Four pairs of small open gears run inside a prosthetic hand, next to loose leads and under the main circuit board. Keep them apart, and carry the board. Datum: wrist centre, X to the fingers, Y to the back, Z to the thumb.

- Gears: rear ends at X 34.2, 34.2, 33.3, 31.5 for Z 25, 9, −6, −22. Together they fill Z −28 to 31 and Y −10.2 to 12.8.
- Drive housings behind which they run: rear faces at X 38, 38, 37.1, 35.3.
- Chassis plate below: Y −10.7, with an edge that slants from Z 5 behind the gears to Z 9 at the drives. Past that edge there is no plate; the thumb's hub turns there, up to Y −11. Thumb gearbox: up to X 27.7, below Y 1.
- Board: underside at Y 15. Two M2 screws at (X, Z) (11.5, ±8) go down into a shelf with its top at Y 13.5, which runs from the wrist flange's face at X 8 to X 15; a third fixing at (35, 1.5).
- The thumb's lead, 1.2 mm round, climbs past X 31, Z 23 and must not wander.

Loads are handling only, and a finger's press on the board's button at (29, 0). 150 a year.

One piece can do three jobs here if it is printed, so it is powder-printed PA12, without a tool.

The cover is a shallow tray with 1 mm walls, open toward the drives. Its back wall follows the fan of the gears, about 0.5 to 1 mm behind them. The rim runs forward round them and ends about level with the housings' rear faces. The roof's inside is at Y 13.3, half a millimetre over the highest gear.

The rim comes down to Y −10.5. If it stopped at Y −9.5, it would stand 1.2 mm over the plate, where a lead can slip under, and end 0.7 mm short of the lowest teeth. Y −10.5 is 0.3 mm past the teeth, 0.2 mm over the plate and 0.5 mm over the thumb's hub. When the board's button is pressed hard, the rim then meets the plate before the roof meets a gear. The pair at Z 25, and more than half of that at Z 9, stay open toward the palm; there the clip keeps the thumb's lead behind the wall.

Two rails, 5 mm wide, run from the roof to the shelf and fill the 1.5 mm between shelf and board. The M2 screws pass through them, and so clamp board and cover together. A 4.6 mm post at X 35 takes a small tapping screw for the board's third point.

On the back wall a clip 4 mm long holds the thumb's lead: a 1.2 mm bore with a 0.7 mm mouth, through which the lead is pressed.

The part in FreeCAD (millimetres):

```python
"""Gear cover."""

import FreeCAD as App
import Part
from FreeCAD import Vector

LEAD_GROOVE_W = 1.2
RIM_Y = -10.5  # the rim ends here, between the lowest teeth at -10.2 and the plate at -10.7
FLANGE_TO = 8
SHELF_Y = (9.5, 13.5)
GEAR_ROOM = ((-20, -28.9), (13.3, 31.5))  # corners in Y and Z
GEAR_ROOM_BACK, GEAR_ROOM_FRONT = [(33.4, 40), (33.3, 2), (29.2, -40)], [(33.2, -40), (37.6, 0), (37.7, 40)]
LEAD_CLIP, LEAD_CLIP_L = (31.2, -3, 23), 4  # holds the thumb's lead on the back of the gear cover
BOARD_Y = 15
BOARD_HOLE = 2.4
BOARD_SCREWS = [(11.5, -8), (11.5, 8)]
BOARD_POST = (35, 1.5)
PILOT_HOLE = 1.7


def rod(at, way, d, length):
    return Part.makeCylinder(d / 2, length, Vector(*at), Vector(*way))


def block(low, high):
    return Part.makeBox(*(b - a for a, b in zip(low, high)), Vector(*low))


def rounded_block(low, high, radius, way):
    """A block whose edges along way are rounded."""
    box = block(low, high)
    edges = [e for e in box.Edges if e.tangentAt(e.FirstParameter).cross(Vector(*way)).Length < 1e-6]
    return box.makeFillet(radius, edges)


def outline(points, y_from, y_to):
    """A polygon in X and Z, extruded along Y."""
    corners = [Vector(x, y_from, z) for x, z in points]
    return Part.Face(Part.makePolygon([*corners, corners[0]])).extrude(Vector(0, y_to - y_from, 0))


wall, (low, high) = 1, GEAR_ROOM
cover = rounded_block((0, low[0], low[1] - wall), (50, high[0] + wall, high[1] + wall), 7, (1, 0, 0))
cover = cover.common(outline([*((x - wall, z) for x, z in GEAR_ROOM_BACK), *GEAR_ROOM_FRONT], RIM_Y, RIM_Y + 30))

for x, z in BOARD_SCREWS:  # rails that carry the main board
    cover = cover.fuse(block((FLANGE_TO + 0.5, SHELF_Y[1], z - 2.5), (BOARD_POST[0], BOARD_Y, z + 2.5)))
    cover = cover.cut(rod((x, 0, z), (0, 1, 0), BOARD_HOLE, 20))

x, y, z = LEAD_CLIP
clip = rounded_block((x - 1.7, y, z - 1.6), (x + 1.7, y + LEAD_CLIP_L, z + 1.6), 0.8, (0, 1, 0))
clip = clip.cut(rod((x, y + LEAD_CLIP_L, z), (0, -1, 0), LEAD_GROOVE_W, LEAD_CLIP_L))
clip = clip.cut(block((x - 2, y, z - 0.35), (x, y + LEAD_CLIP_L, z + 0.35)))
cover = cover.fuse(clip)

room = rounded_block((0, *low), (50, *high), 7 - wall, (1, 0, 0))
room = room.common(outline([*GEAR_ROOM_BACK, (50, -40), (50, 40)], -30, 30))
cover = cover.cut(room)

post = (BOARD_POST[0], BOARD_Y, BOARD_POST[1])
cover = cover.fuse(rod(post, (0, -1, 0), 4.6, 5))
cover = cover.cut(rod(post, (0, -1, 0), PILOT_HOLE, 5))

result = cover.removeSplitter()
Part.show(result)
```
